- Bottom of the wet chamber of a wafer grinder. It leads pure water and silicon slurry, up to 20 L/min, to one drain and keeps them off the machine's iron base.
- Datum: the index table's axis on the flat top of the base, which carries the floor; y points rearward.
- Walls of 1.9 mm stainless sheet stand on it. Their outer faces run along y = 503, along x = ±520 down to y = −150, then slant to (±250, −503) and close along y = −503.
- A ring bearing of 920 mm diameter stands in the middle. Round it, a collar of 928 mm bore and 1.9 mm wall stands on the floor.
- A drain pipe of 60.3 mm passes at (420, 410).
- Nearby on the base: drive seats of 160 mm diameter at (±540, −270), gantry feet of 76 × 104 mm at (±590, −105), and a bridge from y = 538.
- 30 a year.

Slurry must find only one way out, so the floor is a single sheet and each of its joints in the wet area is welded. I cut it by laser from 3.04 mm 304 stainless, which stands the water and welds to walls, collar and pipe. It lies on the base, so it needs no folds or ribs.

The outline runs 4 mm outside the walls, as a land for the weld. The centre hole is 928 mm, flush with the collar's bore and 4 mm clear of the bearing. That leaves a ring 43 mm wide at front and rear. The drain hole is 60.5 mm, so the pipe slips in before it is welded.

Six M8 screws hold the floor. Their holes lie in 32 mm lugs, 16 mm outside the walls, so no screw hole can leak. Two lugs are at the front and two at each side. The slanted edges have none, because the drive seats leave only about 5 mm there.

CAD program (OpenSCAD, mm):

```openscad
// Chamber floor.

$fn = 96;

CLEAR = 9;  // M8 clearance hole

PAN_X = 520;
PAN_Y = 503;
PAN_NOSE = 250;
PAN_KNEE = -150;
PAN_T = 3.04;
PAN_HALF = [[PAN_NOSE, -PAN_Y], [PAN_X, PAN_KNEE], [PAN_X, PAN_Y]];
PAN_SCREWS = [
    for (s = [1, -1], p = [[200, -PAN_Y - 16], [PAN_X + 16, -10], [PAN_X + 16, 485]])
        [s * p[0], p[1]]
];  // on lugs, outside the wet
DRAIN = [420, 410];
DRAIN_D = 60.3;
UPSTAND_D = 928;

module rounded_square(size, r) {
    offset(r = r)
        square(size - 2 * r, center = true);
}

module pan() {
    offset(r = 4)  // land for the weld
        polygon(concat(PAN_HALF, [for (i = [2:-1:0]) [-PAN_HALF[i][0], PAN_HALF[i][1]]]));
}

linear_extrude(height = PAN_T)
    difference() {
        union() {
            pan();
            for (p = PAN_SCREWS)
                translate(p)
                    rounded_square(32, 4);
        }
        circle(d = UPSTAND_D, $fn = 720);
        translate(DRAIN)
            circle(d = DRAIN_D + 0.2);
        for (p = PAN_SCREWS)
            translate(p)
                circle(d = CLEAR);
    }
```
